Two of these (3,000 a year) tie the arms of a four-rotor aircraft to its centre tube. Datum: the drive shaft's axis, under the arms; x along the centre tube, y along the arms, z up.

- Centre tube: 20 mm, on the shaft's axis, end at x = 15.5, cross-holes for 2.9 mm screws at x = 20.
- Two 13 mm arms at z = 19, ends at y = ±3.5. They slide to tension belts, then lock. A level 3.04 mm slot in each end must keep them from turning.
- Bearing 11 × 5 mm, face at x = 9.
- Belt wheel, 17.6 mm across, centred at x = 0. A belt 2.4 mm thick must pass over it.
- End plate: face x = -13, 2.9 mm screws at z = 19 and 30.
- Feet: face z = -14, 2.9 mm screws at x = 20, y = ±12.
- Loads: 3.4 N m bending and 1.5 N m twist per arm; 120 N upward from the feet.

So many faces in one piece would take long milling. At 3,000 a year I mould it in PA6-GF30, then size the tube bores and ream the dowel holes, because those set how straight the rotors stand.

One sleeve holds both arms, with a 4.4 mm web between them and 20.8 mm of bore each side. It is slit on top, and a bolt at y = ±16 draws each side shut, so one arm can be released alone. A 3 mm dowel crosses at y = ±6.5; the arm's slot slides on it but cannot turn. The centre tube's socket is slit and bolted in the same way, with bosses for its cross screws.

The belt way has a radius of 11.5 mm. Over the wheel's 8.8 mm that leaves 2.7 mm for the 2.4 mm belt. A wall and a slanting strut tie the socket to the sleeve. Hexagonal pockets hold the pinch bolts' nuts.

The model, in FreeCAD:

```python
"""Joint block. Origin on the drive shaft under the arms; +x runs along the centre tube. With stock at 0 it is drawn finished; as moulded, the tubes' bores narrow by stock, and the dowels have no holes yet."""

import math
import FreeCAD as App
import Part
from FreeCAD import Vector

SHAFT_Z = 41
ARM_Z = 60
ARM_RISE = ARM_Z - SHAFT_Z
DRAFT = 1
SLIT = 1.2
SEAT_LEAD = 0.3
SEAT_TIGHT = 0.06
PIN_TIGHT = 0.02  # a reamed hole in plastic is this much under its dowel
PILOT_29 = 2.3
CLEAR_25 = 2.7
ARM_D = 13
SPINE_D = 20
KEY_AT = 4.5
ARM_KEY_Y = 6.5
ARM_KEY_D = 3
ARM_KEY_HOLE = 23
BEARING_D = 11
BEARING_W = 5
BEARING_LIP_D = 9.6
WHEEL_END = 9
BLOCK_HALF, BLOCK_SLEEVE_R, BLOCK_WEB = 23, 8.9, 2.2
BELT_WAY_R, BELT_WAY_END = 11.5, 5  # leaves 2.7 over the wheel's land, for the inner belt's 2.4
SOCKET_R, SOCKET_GROOVE, SOCKET_FLOOR, SOCKET_END = 12.3, 11.5, 15.5, 38
EAR_HALF, ARM_BOLT_Y, ARM_BOLT_Z, SPINE_BOLT, RIB_TOP = 4, 16, 29.5, (32.5, 15.5), 33.5
PINCH_NUT_SEAT, PINCH_NUT_POCKET = 3, 5.1  # DIN 985 M2.5
SEAT_X, SEAT_SCREWS_Z, SEAT_SCREW_DEPTH, BOLT_SEAT_D, SEAT_RIB = -13, (ARM_RISE, 30), 10.6, 6.2, (10, 3)
PAD_X, PAD_Z, PAD_W, PAD_T, PAD_SCREW_Y = 20, -14, 9, 6, 12
KEY_X, KEY_BOSS_Y, BOSS_R = SOCKET_FLOOR + KEY_AT, 16, 3.3

X_AXIS, Y_AXIS, Z_AXIS = Vector(1, 0, 0), Vector(0, 1, 0), Vector(0, 0, 1)


def outline(points, level=None):
    """A face on the XZ plane or, with a level, flat at that height."""
    if level is None:
        corners = [Vector(x, 0, z) for x, z in points]
    else:
        corners = [Vector(x, y, level) for x, y in points]
    return Part.Face(Part.makePolygon(corners + corners[:1]))


def inset(points, d):
    """The corners of a polygon whose sides all move inwards by d."""
    corners = [Vector(x, z, 0) for x, z in points]
    area = sum(corners[i - 1].cross(corners[i]).z for i in range(len(corners)))
    up = Vector(0, 0, math.copysign(1, area))
    moved = []
    for i, corner in enumerate(corners):
        before = up.cross((corner - corners[i - 1]).normalize())
        after = up.cross((corners[(i + 1) % len(corners)] - corner).normalize())
        p = corner + (before + after) * (d / (1 + before.dot(after)))
        moved.append((p.x, p.y))
    return moved


def draft_at(y):
    return abs(y) * math.tan(math.radians(DRAFT))


def drafted(points, half):
    """A polygon on the XZ plane, extruded by half each way with draft."""
    wires = []
    for y in (-half, 0, half):
        corners = [Vector(x, y, z) for x, z in inset(points, draft_at(y))]
        wires.append(Part.makePolygon(corners + corners[:1]))
    return Part.makeLoft(wires, True, True)


def drafted_round(x, z, r, half):
    """A circle on the XZ plane, extruded by half each way with draft."""
    front, back = [Part.makeCone(r, r - draft_at(half), half, Vector(x, 0, z), Vector(0, side, 0)) for side in (1, -1)]
    return front.fuse(back)


def drafted_rounded(x, z, width, height, r, half):
    """A rounded rectangle centred on x, z, extruded by half each way with draft."""
    wires = []
    for y in (-half, 0, half):
        radius = r - draft_at(y)
        arcs = []
        for k, (sx, sz) in enumerate([(1, 1), (-1, 1), (-1, -1), (1, -1)]):
            cx, cz = x + sx * (width / 2 - r), z + sz * (height / 2 - r)
            angles = [math.radians(90 * k + a) for a in (0, 45, 90)]
            arcs.append([Vector(cx + radius * math.cos(a), y, cz + radius * math.sin(a)) for a in angles])
        edges = []
        for k, arc in enumerate(arcs):
            edges.append(Part.Arc(*arc).toShape())
            edges.append(Part.LineSegment(arc[2], arcs[(k + 1) % 4][0]).toShape())
        wires.append(Part.Wire(edges))
    return Part.makeLoft(wires, True, True)


def hole(piece, at, along, d, depth):
    """Takes a round hole out of the piece that is being built."""
    return piece.cut(Part.makeCylinder(d / 2, depth, Vector(*at), Vector(*along)))


def lead_in(at, along, d):
    """The chamfer at the mouth of a seat."""
    return Part.makeCone(d / 2 + SEAT_LEAD, d / 2, SEAT_LEAD, Vector(*at), Vector(*along))


SOCKET_SLIT_X = 26
SOCKET_SLIT = [(SOCKET_SLIT_X, -SLIT / 2), (SOCKET_END + 6, -SLIT / 2 - 0.3), (SOCKET_END + 6, SLIT / 2 + 0.3), (SOCKET_SLIT_X, SLIT / 2)]


def socket_room(stock):
    lip = WHEEL_END + BEARING_W
    return outline([(lip, 0), (lip, BEARING_LIP_D / 2), (SOCKET_FLOOR, BEARING_LIP_D / 2), (SOCKET_FLOOR, 7.4), (SOCKET_GROOVE, 7.5), (SOCKET_GROOVE, 9.2), (SOCKET_FLOOR, 9.3), (SOCKET_FLOOR, SPINE_D / 2 - stock), (SOCKET_END - 0.5, SPINE_D / 2), (SOCKET_END, SPINE_D / 2 + 0.5), (SOCKET_END, 0)])


def nut_pocket(at, along, across, depth):
    at, along, across = Vector(*at), Vector(*along), Vector(*across)
    corners = [at + App.Rotation(along, 60 * k).multVec(across) * (PINCH_NUT_POCKET / math.sqrt(3)) for k in range(6)]
    return Part.Face(Part.makePolygon(corners + corners[:1])).extrude(along * depth)


stock = 0

# Sleeve for the two arms, with the rib that their pinch bolts draw shut
block = drafted_round(0, ARM_RISE, BLOCK_SLEEVE_R, BLOCK_HALF)
solids = [drafted_rounded(0, RIB_TOP - 11 / 2, 2 * EAR_HALF + 1, 11, 1.5, BLOCK_HALF)]

# Socket for the centre tube, the wall and strut that tie it to the sleeve, its ears, the bosses for its key screws and the pad for the feet
solids.append(outline([(WHEEL_END, 0), (WHEEL_END, 8), (WHEEL_END + 0.4, SOCKET_R), (SOCKET_END, SOCKET_R), (SOCKET_END, 0)]).revolve(Vector(), X_AXIS, 360))
solids.append(drafted([(WHEEL_END + 0.1, 0), (WHEEL_END + 0.1, 12), (6, 16), (7.5, 18.5), (SOCKET_GROOVE + 0.4, 13.5), (SOCKET_GROOVE + 0.4, 0)], SOCKET_R - 0.3))
solids.append(drafted([(5, 24), (6.2, 26), (SOCKET_SLIT_X - 1, 12.6), (SOCKET_SLIT_X - 2.2, 10.6)], 6))
solids.append(outline([(7, 23), (SOCKET_SLIT_X - 3, 11.5), (10, 11)]).translated(Vector(0, -1, 0)).extrude(Vector(0, 2, 0)))
solids.append(drafted_rounded(SPINE_BOLT[0], SPINE_BOLT[1] - 1.5, 9, 11, 3, EAR_HALF))
solids.append(drafted_round(KEY_X, 0, BOSS_R, KEY_BOSS_Y))
pad_w, pad_t, pad_mid = PAD_W + 0.6, PAD_T + 0.6, PAD_Z + PAD_T / 2 - 0.2
pad = drafted([(PAD_X + sx * pad_w / 2, pad_mid + sz * pad_t / 2) for sx, sz in [(-1, -1), (1, -1), (1, 1), (-1, 1)]], PAD_SCREW_Y + 4)
solids.append(pad.cut(Part.makeBox(20, 40, 2, Vector(PAD_X - 10, -20, PAD_Z - 2))))

# Seat for the end plate
for z, reach in zip(SEAT_SCREWS_Z, (6, 9.5)):
    solids.append(Part.makeCylinder(BOSS_R, reach, Vector(SEAT_X, 0, z), X_AXIS))
reach, half = SEAT_RIB
rib = drafted([(SEAT_X - 0.5, ARM_RISE - half), (-7, ARM_RISE - half), (-7, ARM_RISE + half), (SEAT_X - 0.5, ARM_RISE + half)], reach)
solids.append(rib.cut(Part.makeBox(5, 40, 20, Vector(SEAT_X - 5, -20, ARM_RISE - 10))))
block = block.multiFuse(solids).removeSplitter()

# Bores, slits and screw holes
for side in (1, -1):
    room = [(0, BLOCK_WEB), (ARM_D / 2 - stock, BLOCK_WEB), (ARM_D / 2, BLOCK_HALF - 0.5), (ARM_D / 2 + 0.5, BLOCK_HALF), (0, BLOCK_HALF)]
    block = block.cut(outline([(r, side * y) for r, y in room], ARM_RISE).revolve(Vector(0, 0, ARM_RISE), Y_AXIS, 360))
    slit = outline([(-SLIT / 2, side * BLOCK_WEB), (SLIT / 2, side * BLOCK_WEB), (SLIT / 2 + 0.3, side * BLOCK_HALF), (-SLIT / 2 - 0.3, side * BLOCK_HALF)], ARM_RISE)
    block = block.cut(slit.extrude(Z_AXIS * 20))
    block = hole(block, (-10, side * ARM_BOLT_Y, ARM_BOLT_Z), (1, 0, 0), CLEAR_25, 20)
    block = hole(block, (-EAR_HALF, side * ARM_BOLT_Y, ARM_BOLT_Z), (-1, 0, 0), BOLT_SEAT_D, 2)
    block = block.cut(nut_pocket((PINCH_NUT_SEAT, side * ARM_BOLT_Y, ARM_BOLT_Z), (1, 0, 0), (0, 1, 0), EAR_HALF))
    if not stock:
        block = hole(block, (SEAT_X, side * ARM_KEY_Y, ARM_RISE), (1, 0, 0), ARM_KEY_D - PIN_TIGHT, ARM_KEY_HOLE)
        block = block.cut(lead_in((SEAT_X, side * ARM_KEY_Y, ARM_RISE), (1, 0, 0), ARM_KEY_D - PIN_TIGHT))
    block = hole(block, (PAD_X, side * PAD_SCREW_Y, PAD_Z), (0, 0, 1), PILOT_29, PAD_T + 0.3)
    block = hole(block, (KEY_X, 0, 0), (0, side, 0), PILOT_29, KEY_BOSS_Y)
block = block.cut(socket_room(stock).revolve(Vector(), X_AXIS, 360))
block = hole(block, (WHEEL_END, 0, 0), (1, 0, 0), BEARING_D - SEAT_TIGHT, BEARING_W)
block = block.cut(lead_in((WHEEL_END, 0, 0), (1, 0, 0), BEARING_D - SEAT_TIGHT))
block = hole(block, (BELT_WAY_END, 0, 0), (-1, 0, 0), 2 * BELT_WAY_R, 2 * BELT_WAY_END)
block = block.cut(outline(SOCKET_SLIT, 0).extrude(Z_AXIS * 20))
block = hole(block, (SPINE_BOLT[0], -10, SPINE_BOLT[1]), (0, 1, 0), CLEAR_25, 20)
block = block.cut(nut_pocket((SPINE_BOLT[0], PINCH_NUT_SEAT, SPINE_BOLT[1]), (0, 1, 0), (1, 0, 0), EAR_HALF))
for z in SEAT_SCREWS_Z:
    block = hole(block, (SEAT_X, 0, z), (1, 0, 0), PILOT_29, SEAT_SCREW_DEPTH)

result = block.removeSplitter()
Part.show(result)
```
